- Purpose: seats a stool's seat mechanism on the top cone of its gas lift.
- Datum: the gas lift's top face, z up. The cone is 25.9 mm across there and widens downward at 1:20 on the diameter, to 28 mm at z = −42.5.
- A control lever sweeps down to z = 0, so nothing may stand higher.
- Two sheet parts, both 2.5 mm thick, surround the socket and are welded to it. The undersides lie at z = −22.5 (lower) and z = −4 (upper). Their holes will be cut to suit.
- These heights set the lever's gap over the valve, so they must not depend on the welder.
- Load: 1110 N down, with 167 Nm of tilt.
- The outside is painted after welding; the cone must stay clean.
- Yearly need: 50,000.

Two sheets must land at exact heights, so I let the socket locate them. It is turned from S235 tube with two shoulders, cut in the same chucking as the cone. The heights then come from the lathe and not from the weld jig.

The outside steps from 35 mm to 33 mm at the lower sheet and to 31 mm at the upper one. Each step gives a ledge about 1 mm wide. The lower ledge carries 1110 N on some 96 mm², about 12 MPa. Above the upper sheet, 1.5 mm of neck remains for the weld.

The socket is 30 mm long and ends flush with the gas lift's top, clear of the lever. Its thinnest wall, about 2.5 mm, is in the neck. The lowest 0.5 mm of the bore is opened to guide the cone in. The bore is masked when the welded mechanism is powder-coated, because paint on a 1:20 cone would shift the seat's height.

The bore has the cone's own size, 25.875 mm at the top, and the sitter's weight wedges it tight. A bore only 0.04 mm tighter would at 1:20 stop the socket 0.8 mm too high, and both sheets with it; pressing it home would take some 20 kN, far more than the sitter's 1110 N.

The model, in FreeCAD:

```python
"""Taper socket. The lower sheet (the bracket's floor) and the upper one (the bridge) each lie on a shoulder, which sets the lever's height over the valve.

Here z = 0 is the floor under the stool; the brief's datum, the gas lift's top face, is at z = LIFT_TOP.
"""

import FreeCAD as App
import Part
from FreeCAD import Vector

TAPER = 1 / 20  # on the diameter, so a bore 0.04 too tight would sit 0.8 too high
LIFT_D, LIFT_TOP, CONE_Z = 28, 526.5, 484
CONE_SEAT_L = 30
CONE_SEAT_COLLAR = 35
CONE_SEAT_D = 33
CONE_SEAT_NECK = 31
PLATE_T = 2.5
BRACKET_Z = 504
BRIDGE_Z = LIFT_TOP - PLATE_T - 1.5


def turned(*points):
    """A round piece from its (radius, z) outline."""
    outline = [Vector(r, 0, z) for r, z in points]
    face = Part.Face(Part.makePolygon(outline + outline[:1]))
    return face.revolve(Vector(0, 0, 0), Vector(0, 0, 1), 360)


def lift_cone(z):
    return (LIFT_D - (z - CONE_Z) * TAPER) / 2


CONE_SEAT_Z = LIFT_TOP - CONE_SEAT_L

neck, waist, collar, low = CONE_SEAT_NECK / 2, CONE_SEAT_D / 2, CONE_SEAT_COLLAR / 2, CONE_SEAT_Z

result = turned(
    (neck, LIFT_TOP),
    (neck, BRIDGE_Z),
    (waist, BRIDGE_Z),
    (waist, BRACKET_Z),
    (collar, BRACKET_Z),
    (collar, low),
    (lift_cone(low) + 0.5, low),
    (lift_cone(low + 0.5), low + 0.5),
    (lift_cone(LIFT_TOP), LIFT_TOP),
)
Part.show(result)
```
